Under a drone's floor plate we need a holder for two 900 MHz aerials that also lets air reach the radio modem above. Coordinates are from the aircraft's centre, z = 0 at the plate's underside.

The plate has 3.4 mm screw holes at (-106, ±9), and slots for the aerials' coax, 10 x 22 mm, at (-106, ±29). Three cooling slots, 34 mm long in y, lie at x = -146, -136 and -126; the modem gives off about 4 W. Its four screws have heads under the plate, 5.7 mm wide and 1.65 mm high, at (-147, ±23) and (-125, ±23).

Each aerial screws to an SMA bulkhead jack with a 1/4 inch thread. The jack's hexagon is 9.2 mm over corners, and it needs a 3 mm wall. The jacks' seats are centred at (-106, ±41, -8), and the aerials lean outward 40 degrees from straight down.

A swaying gimbal plate lies 18 mm down, inboard of x = -98. The canopy's inside radius is 168. Make 200 a year.

Slanted seats, a duct and trapped hexagons in one piece suit nylon powder printing, which needs no mould for 200 a year.

The body is 53 mm long in x, 93 mm wide and 12.5 mm deep, so it stays above the gimbal plate. Each end is cut at the aerial's 40 degrees, and its 14 mm face seats the nut. Behind a 3 mm wall with a 6.6 mm hole, a hexagonal recess keeps the jack from turning while the aerial is tightened. A well, open at the top, leads the coax up to the plate's slot.

The outer part is hollowed to a 2 mm floor, 66 mm wide, under all three cooling slots and the modem's screw heads. It opens outward past two thin bars, which leave gaps of 2 to 3 mm.

Two 2.3 mm pilot holes, 9 mm deep, take thread-forming screws from above, so there are no inserts to fit.

The model, in OpenSCAD:

```openscad
// Modem pod.

$fn = 96;

PILOT = 2.3;  // thread-forming screws in nylon
LOWER_Z = 399;
AERIAL_LEAN = 40;
AERIAL_Y = 41;
POD_WALL = 3;
SMA_HOLE = 6.6;
SMA_HEX = 9.2;

// modem pod: ends in x, aerial position, screw line
x0 = -150;
x1 = -97;
x = -106;
z = 391 - LOWER_Z;
slot = -106;

// half of the slanted end, in y and z
dy = 7 * cos(AERIAL_LEAN);
dz = 7 * sin(AERIAL_LEAN);

eps = 0.01;


module rod(d, low, high) {
    translate([0, 0, low]) cylinder(d = d, h = high - low);
}

module block(x0, x1, y0, y1, low, high, r = 0) {
    translate([x0, y0, low])
        linear_extrude(high - low)
            offset(r = r) offset(delta = -r)
                square([x1 - x0, y1 - y0]);
}

// On the pod's slanted end, with z along the aerial; from the lower plate's underside.
module aerial_seat(side) {
    translate([x, side * AERIAL_Y, z])
        rotate([180 + side * AERIAL_LEAN, 0, 0])
            children();
}

// A solid block under the lower plate, with an SMA bulkhead hole in each slanted end and a well behind it.
module pod_shell() {
    difference() {
        translate([x0, 0, 0])
            rotate([90, 0, 90])
                linear_extrude(x1 - x0)
                    polygon([
                        [AERIAL_Y + dy, 0],
                        [AERIAL_Y + dy, z + dz],
                        [AERIAL_Y - dy, z - dz],
                        [-AERIAL_Y + dy, z - dz],
                        [-AERIAL_Y - dy, z + dz],
                        [-AERIAL_Y - dy, 0]
                    ]);

        for (side = [-1, 1]) {
            aerial_seat(side) {
                rod(SMA_HOLE, -POD_WALL - eps, eps);
                rod(SMA_HEX + 0.5, -POD_WALL - 3 - eps, -POD_WALL, $fn = 6);  // keeps the jack from turning
                rod(10, -34, -POD_WALL - 3);
            }
            block(min(x - 5, slot - 3), x + 5,
                  min(side * 14, side * 33), max(side * 14, side * 33),
                  z - dz + 2, eps, r = 2);
            translate([slot, side * 9, 0]) rod(PILOT, -9, eps);
        }
    }
}


difference() {
    pod_shell();
    block(x0 - 1, x - 9, -33, 33, -10.5, eps);  // air duct under the modem
}
block(x0, x0 + 5, -34, 34, -7.5, -6);
block(x0, x0 + 5, -34, 34, -4, -2.5);
```
